Please design the removable lid over a sliding cutter head. It steadies the head's guide rods and carries its depth screw. X is from the frame's middle, Y from the bay's centreline, heights from the lid's seat.

- The bay is 122 mm wide between 8 mm walls. Two cross strips, 34 mm wide, lie at X -158 and 160, each with M10 threads at Y -39, 0 and 39.
- Four 20 mm rods come up at X -90 and 60, Y ±39. They must stand parallel, or the head binds.
- The depth screw's 20 mm journal turns at X -112, Y 0. It hangs on a collar above and brings 6 kN down or up.
- A lock block over that collar takes the upward thrust. Its two M6 screws come down at X -136 and -88.
- A filler plug, 16 mm across flats, at X -15, Y 0 rises 7 mm above the seat at the top of the stroke.

Outdoor use, 100 a year.

Parallel rods decide how this lid is made. The outline is laser cut from 8 mm S235, but the rod and screw holes are bored to size afterwards in one set-up, so their spacing does not depend on the laser. A reamer alone would follow the holes that it finds.

The plate is 366 x 138 mm: it covers both cross strips and both walls. Six 11 mm holes take the M10 screws.

Rod holes are 20.03 mm, with a lead-in from below so that the lid finds all four rods. The journal's hole is 20.2 mm, free to turn.

The lock's screws thread straight into the plate. Each takes 3 kN, which is 149 MPa on an M6's 20.1 mm², and has 8 mm of thread.

The plug would strike a closed lid before the head reaches its top stop. It is 18.5 mm across corners, so a slot 20 mm wide and 44 mm long lets it through.

The part in OpenSCAD (millimetres):

```openscad
// Top plate.

$fn = 96;

CLEAR_10 = 11;  // ISO 273 clearance hole
EDGE = 0.5;  // lead-in of the rod holes
SLIP = 0.03;  // added to the rod's diameter, for its hole
PLATE_T = 8;
BAY_W = 122;
DECK_X = [-158, 160];
ROW_PITCH = 39;
TOP_L = 366;
TOP_W = BAY_W + 2 * PLATE_T;
TOP_R = 2;
OIL_SLOT = [44, 20];
HEAD_X = -15;
ROD_D = 20;
ROD_X = 75;
ROD_Y = ROW_PITCH;
SCREW_X = -97;
JOURNAL_HOLE = 20.2;
LOCK_SCREW_X = 24;
LOCK_HOLE = 6;
eps = 0.01;

ROD_HOLES = [for (i = [-1, 1], j = [-1, 1]) [HEAD_X + i * ROD_X, j * ROD_Y]];
TOP_HOLES = [for (x = DECK_X, j = [-1, 0, 1]) [x, j * ROW_PITCH]];
LOCK_HOLES = [for (i = [-1, 1]) [i * LOCK_SCREW_X, 0]];

module rounded_rectangle(l, w, r) {
    offset(r = r)
        square([l - 2 * r, w - 2 * r], center = true);
}

module slot(l, w) {
    hull()
        for (i = [-1, 1])
            translate([i * (l - w) / 2, 0])
                circle(d = w);
}

module bored(d, depth) {
    translate([0, 0, -eps])
        cylinder(d = d, h = depth + 2 * eps);
}

// A bore with a lead-in.
module seat(d, depth) {
    bored(d, depth);
    translate([0, 0, -eps])
        cylinder(r1 = d / 2 + EDGE + eps, r2 = d / 2 - eps, h = EDGE + 2 * eps);
}

difference() {
    linear_extrude(PLATE_T)
        difference() {
            rounded_rectangle(TOP_L, TOP_W, TOP_R);
            translate([HEAD_X, 0])
                slot(OIL_SLOT[0], OIL_SLOT[1]);
        }

    for (p = TOP_HOLES)
        translate(p)
            bored(CLEAR_10, PLATE_T);

    for (p = ROD_HOLES)
        translate(p)
            seat(ROD_D + SLIP, PLATE_T);

    translate([HEAD_X + SCREW_X, 0]) {
        bored(JOURNAL_HOLE, PLATE_T);
        for (p = LOCK_HOLES)
            translate(p)
                bored(LOCK_HOLE, PLATE_T);
    }
}
```
